At the top of a lift mast, a toothed belt runs over an idler pulley that needs a fixed axle. The pulley is 38 mm wide and holds two 6204 bearings (bore 20, width 14), flush with its faces. The axle hangs from two M8 tensioning screws that come down from above, 58 mm apart and centred on the pulley. Both strands together pull down with up to 4 kN. The bearings must not wander along the axle, and fitters must be able to change them with hand tools. The head leaves room for 90 mm of length. The yearly need is 600 axles, for dry indoor use.

The axle stands still and the load always points down, so the bearings' inner rings can slide on by hand. I grind the axle to 19.99 mm for that. Two circlip grooves, 19 mm in diameter and 1.3 mm wide, start 38 mm apart and keep the bearings in the pulley.

Each bearing's middle lies 12 mm from the centre and each screw 29 mm. So 2 kN on a 17 mm lever bends the axle with 34 N m, and a 20 mm round takes that at 43 MPa. C45 has ample strength, and its surface holds up to repeated bearing changes.

The M8 threads go right across the axle, which gives the tensioning screws 20 mm of engagement without nuts below. At 78 mm long, the axle has 6 mm of steel outside each thread. It is faced, grooved and ground from bar, and the cross threads are tapped in a jig.

CAD program (FreeCAD, mm):

```python
"""Idler axle. It lies along z, with z = 0 at the pulley's middle, and +x is up."""

import FreeCAD as App
import Part
from FreeCAD import Vector

SIDES = (-1, 1)
X = Vector(1, 0, 0)
Z = Vector(0, 0, 1)


def around(middle, size):
    return (middle - size / 2, middle + size / 2)


LIFT_BELT_Y = 345
IDLER_AXLE_D = 19.99
TENSION_Y = around(LIFT_BELT_Y, 58)


def turned(profile):
    """Revolves corners (radius, z) about z."""
    points = [Vector(u, 0, v) for u, v in profile]
    face = Part.Face(Part.makePolygon(points + points[:1]))
    return face.revolve(Vector(0, 0, 0), Z, 360)


IDLER_W = 38
AXLE_SPAN = (TENSION_Y[0] - 10, TENSION_Y[1] + 10)
CIRCLIPS = {20: (19, 1.3, 1.2), 12: (11.5, 1.1, 1)}  # DIN 471: the groove's diameter and width, and the ring's thickness
CIRCLIP_GROOVE = CIRCLIPS[20][:2]

r, (a, b) = IDLER_AXLE_D / 2, (y - LIFT_BELT_Y for y in AXLE_SPAN)
axle = turned([(0, a), (r - 1, a), (r, a + 1), (r, b - 1), (r - 1, b), (0, b)])
for s in SIDES:
    low, high = around(s * (IDLER_W + CIRCLIP_GROOVE[1]) / 2, CIRCLIP_GROOVE[1])
    ring = Part.makeCylinder(1.5 * r, high - low, Vector(0, 0, low))
    ring = ring.cut(Part.makeCylinder(CIRCLIP_GROOVE[0] / 2, high - low, Vector(0, 0, low)))
    axle = axle.cut(ring)
for y in TENSION_Y:
    axle = axle.cut(Part.makeCylinder(8 / 2, 2 * r + 2, Vector(-r - 1, 0, y - LIFT_BELT_Y), X))

result = axle.removeSplitter()
Part.show(result)
```
